This rod carries 52 A from a feedthrough to a titanium wire inside an ultra-high-vacuum chamber. Measure from its feedthrough end.
- A 4.46 mm stud tail enters 10.2 mm on the axis and is brazed in.
- The rod passes a 7 mm ceramic bore near that end, and a bush with a 6.5 mm bore from 166.9 to 175.4 mm, in which it slides as it warms.
- A collar with a 6.5 mm bore sits from 175.4 to 182.4 mm. Its M3 screw, at 178.9 mm, presses the wire with 440 N. The screw may be 1.5 mm off in height and 30° off in angle.
- The wire is 2 mm thick, on the axis, and must stop at 175.9 mm. Users replace it wearing gloves.
- Earthed parts begin at 187.4 mm; stay 1 mm clear.

No trapped gas; bakes at 350 °C. 900 a year.

Bright 304L bar of 6 mm fits both bores as bought, so only the ends need work. At 183.4 mm long it adds under 5 mΩ, about a quarter of a volt at 52 A, and ends 4 mm short of the earthed parts.

The stud's socket is 4.5 mm wide and 12 mm deep. A 1 mm cross hole near its floor vents the space beyond the tail.

For the wire I drill 2.2 mm, 7.5 mm deep, with a countersink that finds the leg. The hole's floor sets the wire's height. Half of the rod is then milled away over 6 mm, so the screw reaches the wire directly. Its 3 mm point has 1.5 mm to spare each way, and it still clears the cut face when turned 30°. Behind the wire 1.9 mm of rod remains to take the force.

CAD program (build123d, mm):

```python
"""Live rod."""

from build123d import *

FLANGE_T = 12.7
EDGE = 0.2
SLEEVE_OUT = 14.5
INSULATOR_L = 7
CAP_L = 4
CAP_CROWN = 0.8
CAP_DEPTH = CAP_L - CAP_CROWN
SOCKET_D, SOCKET_DEPTH, VENT_D = 4.5, 12, 1  # the stud's vented socket in the live rod
INSULATOR_Z = -FLANGE_T - SLEEVE_OUT
CAP_Z = INSULATOR_Z - INSULATOR_L
ROD_D = 6
LIVE_TIP_Z = 146
LIVE_L = LIVE_TIP_Z - CAP_Z + CAP_DEPTH
WIRE_HOLE = 2.2
WIRE_LEAD_IN = 0.5  # countersinks that find a new filament's legs
COLLAR_L = 7
COLLAR_Z = 138
WINDOW_L = 6
WIRE_DEPTH = LIVE_TIP_Z - COLLAR_Z - (COLLAR_L - WINDOW_L) / 2  # the wire stands on the window's sill
ON_BASE = (Align.CENTER, Align.CENTER, Align.MIN)


def circles(builder, diameter):
    """The round edges of one diameter, from the lowest up."""
    rounds = builder.edges().filter_by(GeomType.CIRCLE)
    return rounds.filter_by(lambda edge: abs(2 * edge.radius - diameter) < 0.01).sort_by(Axis.Z)


with BuildPart() as rod:
    Cylinder(ROD_D / 2, LIVE_L, align=ON_BASE)
    chamfer(circles(rod, ROD_D), EDGE)
    Cylinder(SOCKET_D / 2, SOCKET_DEPTH, align=ON_BASE, mode=Mode.SUBTRACT)
    with Locations((0, 0, LIVE_L)):
        CounterSinkHole(WIRE_HOLE / 2, WIRE_HOLE / 2 + WIRE_LEAD_IN, WIRE_DEPTH, counter_sink_angle=90)
    with BuildSketch(Plane.YZ):
        with Locations((0, LIVE_L - WIRE_DEPTH + WINDOW_L / 2)):
            Rectangle(2 * ROD_D, WINDOW_L)
        with Locations((0, SOCKET_DEPTH - VENT_D)):
            Circle(VENT_D / 2)
    extrude(amount=ROD_D, mode=Mode.SUBTRACT)

result = rod.part
```
